- Braces one edge of an upright hose-support plate against a sloping hull wall. Datum: the fold at the slope's lower end; sizes run forward and up from it.
- Slope: 3 mm 304 sheet, rising forward at 48°, 136 mm long from a stiff fold to a 6 mm deck rim, welded along its upper edge. Between them it is easily dented.
- Plate: 304, 8 mm thick, from 16 to 24 mm forward. The brace lies flat against its side edge.
- A hose pulls rearward on the plate, 183 mm up, with up to 2.9 kN shared by two braces.
- The deck rim overhangs the slope's upper edge, 101 mm up.
- 120 a year; wet, and within reach of hands.

Thin sheet can't take a point load in mid-slope, but the fold below and the rim above can. The gusset therefore stands on nearly the whole slope, from 8 to 126 mm up it, and brings its load to both ends.

Half the pull, 1.45 kN, acts about 133 mm above the middle of that foot. Over a 118 mm foot it becomes a couple of 1.6 kN at each end. A foot half as long would double that and put it on the soft sheet. The pull also draws the foot off the slope with 1.1 kN, so in all the upper end is pulled outward with 2.2 kN and the lower one pressed in with 1.1 kN.

The top is 140 mm up, 43 mm below the pull, and 8 mm wide like the plate's edge. From there straight edges run down to both ends of the foot. Each end is left 4 mm blunt, so the weld has no sharp point to melt, and the upper one stays under the rim. It is laser-cut from 6 mm 304, tumbled, and then welded to hull and plate.

The model, in OpenSCAD:

```openscad
// Support gusset. Leads the drag of the shore hose into the stiff ends of the rear slope: the fold below and the deck rim above.
//
// X runs forward and Y up. The fold at the slope's lower end lies at (-171, 460), not at the origin.

$fn = 96;

HULL_X = 297;
HULL_L = 936;
HULL_REAR = HULL_X - HULL_L / 2;
EAVE_Z = 460;
HIP_ANGLE = 48;
HIP_SIN = sin(HIP_ANGLE);
HIP_COS = cos(HIP_ANGLE);
SUPPORT_X = -147;
SUPPORT_T = 8;
GUSSET_T = 6;
GUSSET_TOP = 600;
GUSSET_FEET = [8, 126];  // its feet count up the rear slope

function on_rear_hip(up) = [HULL_REAR + up * HIP_COS, EAVE_Z + up * HIP_SIN];

module gusset() {
    low = on_rear_hip(GUSSET_FEET[0]);
    high = on_rear_hip(GUSSET_FEET[1]);
    linear_extrude(height = GUSSET_T)
        polygon([
            low,
            high,
            high + 4 * [-HIP_SIN, HIP_COS],
            [SUPPORT_X, GUSSET_TOP],
            [SUPPORT_X - SUPPORT_T, GUSSET_TOP],
            low + 4 * [-HIP_SIN, HIP_COS]
        ]);
}

gusset();
```
